An aircraft's battery carries its circuit board and power leads on top of its lid. They need a cover that goes on last, when all leads are joined.

Datum: middle of the lid's rear edge, on its top face; x forward, y to port, z up.

- Board: x 41 to 113, y ±52.
- Cell terminals and the divider between them: x 10 to 36, up to z 18.5.
- Power leads, 4.5 mm thick: up to z 17.3. They run to a socket at x 26 to 56, y 89 to 101.
- Two ribs on the lid, beside the socket: x 22 to 24 and 57.2 to 59.2, y 58 to 102, up to z 8.
- Screw posts for 2.9 mm screws: x 8.6 and 86.6, y ±62.5, tops at z 6.
- A 1 mm antenna lead comes in from the front at y 6, z 7.6.
- Headroom under the pod's cap: 25 mm over the board, 18 at y 105.

The carrying handle rests on the cover when thrown back. 200 a year, used outdoors.

What lies underneath sets the shape: a low box over the board, with a 42 mm wide arm to port over the socket. A mould for this one shape would serve only 200 a year, so it is sintered in PA12, which needs no tool and no draft.

Walls are 2 mm. The box stands 21 mm high, 19 inside, which clears the divider by 0.5 mm and the leads by 1.7. It is 116 mm wide, so the board has 4 mm beside it.

Four lugs, 2 mm thick, reach out over the posts, so the screws stay outside the box and can be reached from above. The walls stand on the lid itself. The antenna's lead enters by a slot 3 mm wide and 9 high, open at the bottom, so the cover drops over a lead that is already plugged in.

Silicone keeps the rain out. With the walls dry on the lid and the slot open round the lead, water on the lid would creep in to the live cell terminals. Before the cover goes on, a 3 mm bead of neutral-cure silicone is laid all along the lower edge of its walls; when it is screwed down, the slot is filled too. A bead run round the walls afterwards would miss the places behind the posts, which are 7 mm across and stand only 1 mm from the walls, under the lugs. To open the cover again, the bead has to be cut, with a plastic blade, because the terminals inside are live.

CAD program (FreeCAD, mm):

```python
"""Battery cover. It closes over the board and the leads when they are joined. Its walls are set in a bead of neutral-cure silicone.

Drawn in the aircraft's axes: the brief's datum lies at x = -338.6, y = 0, z = 76.
"""

import math
import FreeCAD as App
import Part
from FreeCAD import Vector

SIDES = {1: "Port", -1: "Starboard"}
PACK_X = -230
PACK_L = 217.2
PACK_TOP = 74
PACK_WALL = 2
LID_TOP = PACK_TOP + 2
ATTIC_X, ATTIC_Y, ATTIC_TOP, ATTIC_LUGS, ATTIC_LUG_Y, ATTIC_LUG_Z = -220, 58, 97, (-252, -330), 62.5, 82  # the cover over the board
PLUG = (-298, 95)
PACK_BOARD_Z = 79
PATCH_LEAD_Y = 6


def box(x0, x1, y0, y1, z0, z1):
    return Part.makeBox(x1 - x0, y1 - y0, z1 - z0, Vector(x0, y0, z0))


def rounded(shape, r, x=None, y=None, z=None):
    """Fillet the edges whose centres lie at the given coordinates."""
    def chosen(edge):
        return all(want is None or abs(have - want) < 1e-4 for have, want in zip(edge.CenterOfMass, (x, y, z)))

    return shape.makeFillet(r, [e for e in shape.Edges if chosen(e)])


def along_z(x, y, z0, z1, d):
    return Part.makeCylinder(d / 2, z1 - z0, Vector(x, y, z0))


PACK_REAR = PACK_X - PACK_L / 2
EAR_X, EAR_Y = (PLUG[0] - 21, PLUG[0] + 21), PLUG[1] + 10
ATTIC_SCREWS = [(x, s * ATTIC_LUG_Y) for x in ATTIC_LUGS for s in SIDES]


def attic(inset):
    top = ATTIC_TOP - inset
    body = box(PACK_REAR + inset, ATTIC_X - inset, inset - ATTIC_Y, ATTIC_Y - inset, LID_TOP, top)
    body = rounded(body, 6 - inset, x=ATTIC_X - inset, z=top)
    body = rounded(body, 4 - inset, x=PACK_REAR + inset, z=top)
    ear = box(EAR_X[0] + inset, EAR_X[1] - inset, 50, EAR_Y - inset, LID_TOP, top)
    ear = rounded(ear, 12 - inset, y=EAR_Y - inset, z=top)
    return body.fuse(ear).removeSplitter()


def lug(x, y):
    y0, y1 = sorted((0, y + math.copysign(4, y)))
    return rounded(box(x - 4, x + 4, y0, y1, ATTIC_LUG_Z, ATTIC_LUG_Z + 2), 3.9, z=ATTIC_LUG_Z + 1)


part = attic(0).multiFuse([lug(x, y) for x, y in ATTIC_SCREWS])
part = part.cut(attic(PACK_WALL))
for x, y in ATTIC_SCREWS:
    part = part.cut(along_z(x, y, LID_TOP, ATTIC_TOP, 3.2))

lead = box(ATTIC_X - 3, ATTIC_X + 1, PATCH_LEAD_Y - 1.5, PATCH_LEAD_Y + 1.5, 70, PACK_BOARD_Z + 6)
part = part.cut(rounded(lead, 1.4, x=ATTIC_X - 1))  # the antenna's lead; filled with silicone when the cover is screwed down

result = part.removeSplitter()
Part.show(result)
```
